An outdoor camera housing is a tube, 76 mm wide and 80 high outside with 10 mm corners. Its opening is 68 × 74 mm with 8.5 mm corners, so the end face is a band 4 mm wide at the sides and 3 mm at top and bottom. Two recesses in the tube's outer side, 1.2 mm deep, run out through the rear end and leave the band 2.8 mm wide there. The plate that closes each end has a spigot in that opening, with 0.15 mm of play. Its screws go in crosswise through the tube, so they hold the plate 1 mm from the end face but can't draw it tighter. The gasket fills that gap and keeps out rain and dust to IP65. It must come off undamaged for service. With four to a robot, 200 are needed a year.

The screws set the gap here and don't clamp it, so the gasket has to press by itself. Solid rubber would need close tolerances: a little too thick and the screw holes no longer line up, a little too thin and it leaks.

I use closed-cell foam 1.5 mm thick. Squeezed to 1 mm it gives up a third of its height with little force, and still seals if the gap is a few tenths out. Closed cells don't soak up water.

The outline is that of the end face, 76 × 80 mm outside and 68 × 74 mm inside. At the rear it overhangs the two recesses by 1.2 mm, but still has 2.8 mm to press on, nearly as much as at top and bottom. The spigot centres it, so it needs no holes and no adhesive, and it lifts off with the plate.

A laser cuts it from sheet. A punch would work too, but at 200 a year it isn't worth making one.

CAD program (FreeCAD, mm):

```python
"""Camera gasket."""

import FreeCAD as App
import Part
from FreeCAD import Vector

FOAM = 1.5
CAMERA_W = 76
CAMERA_H = 80
CAMERA_ROUND = 10


def oblong(width, height, radius):
    box = Part.makeBox(width, height, FOAM, Vector(-width / 2, -height / 2, 0))
    upright = [e for e in box.Edges if abs(e.CenterOfMass.z - FOAM / 2) < 1e-6]
    return box.makeFillet(radius, upright)


def camera_section(less=0):
    return oblong(CAMERA_W - 2 * less - 2 * bool(less), CAMERA_H - 2 * less, CAMERA_ROUND - less + bool(less) * 1.5)


sheet = camera_section().cut(camera_section(3))

result = sheet
Part.show(result)
```
